Twelve magnet rods in a bead extractor need a disposable cover that also stirs the samples. Each new machine comes with two, so 1,200 a year.

Datum: the front rod's axis, at the floor of the T-slot that carries the cover. The 4 mm rods stand at 15 mm pitch to the rear and reach 48.5 mm below the datum. The slot is 13 mm wide and 1.7 mm high over an 8 mm neck. It opens 23 mm in front of the datum and ends, rounded, 182 mm behind it. A sprung ball presses down from its roof 175 mm behind, with 4 to 9 N. In front of the slot 40 mm is free.

At full depth the tightest vessel has its floor 50.4 mm below the datum, rounded to 4.1 mm radius about a flat 0.6 mm across. The shallowest vessel has a flat floor, 50.0 mm below the datum. Liquids reach 100 °C. The user slides the cover in and out by hand, and beads must gather close to the magnets.

All twelve sleeves hang from one spine, so a single push loads a bank. The spine is 12.6 mm wide and 1.5 mm thick, with 0.2 mm of play in the slot each way. Its lower edges are chamfered to climb onto the slot's lips. A ramp at the rear lifts the ball, which then drops into a 2.2 mm hole. A 15 mm wide tab sticks out 25 mm in front for the fingers.

Each sleeve tapers from 6.6 to 5.6 mm outside, which is also its draft, and passes the 8 mm neck. The wall is 0.5 mm, to keep beads near the magnet, and leaves 0.3 mm a side around the rod at the tip. The tip lies 49.5 mm below the datum: 0.5 mm under the rod inside, 0.9 mm above the middle of the round floor, and 0.5 mm above the shallowest floor. The least gap is 0.36 mm, where the round floor curves up past the tip's edge, which is rounded to 0.8 mm.

Polypropylene resists the reagents at 100 °C and flows into thin walls. The comb is moulded sleeves down, with the gate on the tab.

The part in build123d (millimetres):

```python
"""Comb, sleeves down, with its rear toward +y. The datum lies at x = 0, y = 115, z = -1.5, on the spine's underside."""

from build123d import *

DRAWER_TRAVEL = 210
ROWS = 12
PITCH = 15
FIRST_ROW = -95
ROW_Y = [FIRST_ROW + k * PITCH for k in range(ROWS)]
ROD_Y = [y + DRAWER_TRAVEL for y in ROW_Y]
FRAME_FRONT = 92
COMB_FRONT = 67
DETENT_Y = ROD_Y[-1] + 10
SPINE_W = 12.6
SPINE_T = 1.5
SLEEVE_L = 51
CUT = Mode.SUBTRACT


def outline(points):
    """A polygon, drawn anticlockwise; a third number rounds that corner."""
    area = sum(a[0] * b[1] - a[1] * b[0] for a, b in zip(points, points[1:] + points[:1]))
    with BuildSketch(mode=Mode.PRIVATE) as sketch:
        Polygon(*[p[:2] for p in points[::1 if area > 0 else -1]], align=None)
        for x, y, radius in (p for p in points if len(p) == 3):
            fillet(sketch.vertices().sort_by_distance((x, y, 0))[0], radius)
    return sketch.face()


def oblong(x0, x1, y0, y1, radius=0):
    return [(x, y, radius) if radius else (x, y) for x, y in ((x0, y0), (x1, y0), (x1, y1), (x0, y1))]


def prism(axis, points, start, end, mode=Mode.ADD, taper=0):
    """An outline across the axis (in y z, x z or x y), extruded from start to end."""
    plane, sign = {"x": (Plane.YZ, 1), "y": (Plane.XZ, -1), "z": (Plane.XY, 1)}[axis]
    return extrude(plane.offset(sign * start) * outline(points), sign * (end - start), taper=taper, mode=mode)


def rounds(places, d, start, end, mode=Mode.ADD):
    """A cylinder along the z of each place."""
    with Locations(*[p * Pos(0, 0, (start + end) / 2) for p in places]):
        Cylinder(d / 2, abs(end - start), mode=mode)


def turned(points, mode=Mode.ADD):
    return revolve(Plane.XZ * outline(points), Axis.Z, mode=mode)


with BuildPart() as comb:
    with BuildSketch():
        SlotCenterPoint((0, (FRAME_FRONT - 10 + DETENT_Y) / 2), (0, DETENT_Y), SPINE_W)
    extrude(amount=-SPINE_T)
    chamfer(comb.edges().group_by(Axis.Z)[0], 0.9, 0.5, reference=comb.faces().sort_by(Axis.Z)[0])  # climbs onto the slot's lips
    prism("z", oblong(-7.5, 7.5, COMB_FRONT, FRAME_FRONT - 2, 3), 0, -SPINE_T)
    end = DETENT_Y + SPINE_W / 2
    prism("x", [(end - 2.8, 0), (end + 0.4, 0), (end + 0.4, -0.8)], -SPINE_W, SPINE_W, CUT)  # lifts the detent's ball, which stands behind the last sleeve
    rounds([Pos(0, DETENT_Y)], 2.2, 0, -SPINE_T, CUT)
    for wall, mode in ((0, Mode.ADD), (0.5, CUT)):
        sleeve = turned([(0, 0), (3.3 - wall, 0), (2.8 - wall, wall - SLEEVE_L, 0.8 - wall), (0, wall - SLEEVE_L)], Mode.PRIVATE)
        add([Pos(0, y) * sleeve for y in ROD_Y], mode=mode)

result = comb.part
```
